The body of a motorised liquid selector valve holds a spring-loaded spindle in line with a port head. 600 a year; leaks of dilute acid may splash it.

Distances run from the motor-side face, angles from the board side over the top.
- Ball bearings: 13 outside at 0.3 to 5.3 mm, 24 outside at 19 to 24.
- Shim, 17 x 24, seated at 5.5; springs press it towards the motor with 220 N.
- Thrust bearing, 24 across, at 9.5 to 18.5; must not rub.
- Port head: seats at 24.5, with a 36 h7 pilot 3.5 long. Four M2.5 screws on a 29.5 circle from 0° enter 4 mm; a 2 mm dowel at 67.5° on that circle sits 3.5 deep. The head's lip seal, 25 outside, ends flush with its seat and needs a rim behind it.
- Four M3 studs, 6 long, on a 44 circle from 45°.
- Sensor board: lies 22 from the axis at 0°; M3 screws at 5 and 15, 6 below the axis, enter 4.4.
- With the head off, a 15 mm spindle collar must stop on the motor-side face.

The bearings and the head's pilot must share one axis, so I turn the part from 303 bar and cut all its bores in one chucking. 303 machines freely and stands occasional splashes.

The bores step down from 36 to 24 to 13 mm. The ledge between 24 and 13 is 5.5 mm thick and takes the springs' 220 N. The 13 mm bore is also smaller than the 15 mm collar, so the rear face stops the spindle. Round the thrust bearing the bore opens to 25, which gives 0.5 mm of air a side. At its mouth the 24 mm bore widens only to 24.3, so its rim backs the head's 25 mm seal by 0.35 mm a side.

The outside is 50 mm, leaving 1.5 mm of metal beyond the M3 threads on the 44 circle, or 1 mm at the chamfered edge. It steps to 43 round the pilot, a 3.5 mm wall. One milled flat, 22 mm from the axis, seats the board. The stud holes are tapped 7 deep, the head's 5 and the board's 5.5, so no screw bottoms. Lead-ins of 0.3 help the rear bearing and the head enter.

CAD program (CadQuery, mm):

```python
"""Housing."""

import math
import cadquery as cq

LEAD_IN = 0.3
PITCH = {2: 0.4, 2.5: 0.45, 3: 0.5, 6: 1}
POINT = 140
PIN_D = 2
PIN_DRILL_D = 1.9
POSTS = 4
POST_PCD = 44
POST_L = 41
HOUSING_X = POST_L
HOUSING_D, HOUSING_L, STEP_D, STEP_L, HOUSING_EDGE = 50, 21, 43, 7, 0.5
REAR_BEARING, FRONT_BEARING = (6, 8.2, 13, 5), (15, 17.9, 24, 5)  # 686 and 6802: bore, inner ring, outside, width
SPRING_FLOOR, RECESS_L = 5.5, 3.5  # the head's pilot is 1.1 in its seat before the springs begin to press
RELIEF_D, RELIEF_FROM, RELIEF_TO, RAMP_L = 25, 7.5, 19.5, 0.5  # keeps the bore 0.5 clear of the thrust bearing
BOARD_FLAT = 22  # from the axis to the flat that carries the sensor board
HOUSING_TAP_L, BOARD_TAP_L, HEAD_TAP_L = 7, 5.5, 5
HEAD_D = 36
HEAD_SCREWS = 4
HEAD_PCD = 29.5
DOWEL_ANGLE = 67.5
DOWEL_IN = 3.5
BOARD_HOLES = ((46, -6), (56, -6))


def polar(radius, angle):
    return radius * math.cos(math.radians(angle)), radius * math.sin(math.radians(angle))


def circle_of(pcd, count, first=0):
    return [polar(pcd / 2, first + k * 360 / count) for k in range(count)]


def round_piece(*points):
    """A round piece from its half section, as (diameter, z)."""
    return (
        cq.Workplane("XZ")
        .polyline([(d / 2, z) for d, z in points])
        .close()
        .revolve(360, (0, 0), (0, 1))
    )


def point_length(d, angle=POINT):
    return d / 2 / math.tan(math.radians(angle / 2))


def drilled(d, depth, drill_d, drill_depth):
    """A bore with its deeper, pointed core hole, down from the origin."""
    return round_piece(
        (0, 0), (d, 0), (d, -depth), (drill_d, -depth),
        (drill_d, -drill_depth), (0, -drill_depth - point_length(drill_d)))


def core_depth(d, depth):
    return depth + 2 * PITCH[d]


def tapped(d, depth):
    return drilled(d, depth, d - PITCH[d], core_depth(d, depth))


def reamed(depth):
    return drilled(PIN_D, depth, PIN_DRILL_D, depth + 0.8)


def holes(face, points, hole):
    """The same hole at each point of a face."""
    return face.pushPoints(points).eachpoint(lambda loc: hole.val().moved(loc), True)


POST_AT = circle_of(POST_PCD, POSTS, 45)
HEAD_SCREW_AT = circle_of(HEAD_PCD, HEAD_SCREWS)
DOWEL_AT = polar(HEAD_PCD / 2, DOWEL_ANGLE)
HOUSING_END = HOUSING_L + STEP_L
RECESS_FLOOR = HOUSING_END - RECESS_L
HOUSING_OUTSIDE = [
    (HOUSING_D - 2 * HOUSING_EDGE, 0), (HOUSING_D, HOUSING_EDGE), (HOUSING_D, HOUSING_L - HOUSING_EDGE), (HOUSING_D - 2 * HOUSING_EDGE, HOUSING_L),
    (STEP_D, HOUSING_L), (STEP_D, HOUSING_END - LEAD_IN), (STEP_D - 2 * LEAD_IN, HOUSING_END)]
FRONT_SEAT_D, REAR_SEAT_D = FRONT_BEARING[2], REAR_BEARING[2]
HOUSING_INSIDE = [  # the rear bore is smaller than the disc collar, which stops the spindle there after 1.5 when the head is off
    (HEAD_D + 2 * LEAD_IN, HOUSING_END), (HEAD_D, HOUSING_END - LEAD_IN), (HEAD_D, RECESS_FLOOR),
    (FRONT_SEAT_D + LEAD_IN, RECESS_FLOOR), (FRONT_SEAT_D, RECESS_FLOOR - RAMP_L), (FRONT_SEAT_D, SPRING_FLOOR),
    (REAR_SEAT_D + 2 * LEAD_IN, SPRING_FLOOR), (REAR_SEAT_D, SPRING_FLOOR - LEAD_IN), (REAR_SEAT_D, 0)]
HOUSING_RELIEF = [(FRONT_SEAT_D, RELIEF_FROM - RAMP_L), (RELIEF_D, RELIEF_FROM), (RELIEF_D, RELIEF_TO), (FRONT_SEAT_D, RELIEF_TO)]

bottom = cq.Workplane(cq.Plane(origin=(0, 0, 0), xDir=(1, 0, 0), normal=(0, 0, -1)))
recess = cq.Workplane("XY", origin=(0, 0, RECESS_FLOOR))
board_seat = cq.Workplane("YZ", origin=(BOARD_FLAT, 0, 0))

housing = (
    round_piece(*HOUSING_OUTSIDE, *HOUSING_INSIDE)
    .cut(round_piece(*HOUSING_RELIEF))
    # seat of the sensor board
    .cut(cq.Workplane("XY", origin=(BOARD_FLAT, 0, 0)).box(HOUSING_D, HOUSING_D, HOUSING_L, centered=(False, True, False)))
    .cut(holes(board_seat, [(z, x - HOUSING_X) for x, z in BOARD_HOLES], tapped(3, BOARD_TAP_L)))
    .cut(holes(bottom, POST_AT, tapped(3, HOUSING_TAP_L)))
    .cut(holes(recess, HEAD_SCREW_AT, tapped(2.5, HEAD_TAP_L)))
    .cut(holes(recess, [DOWEL_AT], reamed(DOWEL_IN)))
)

result = housing
```
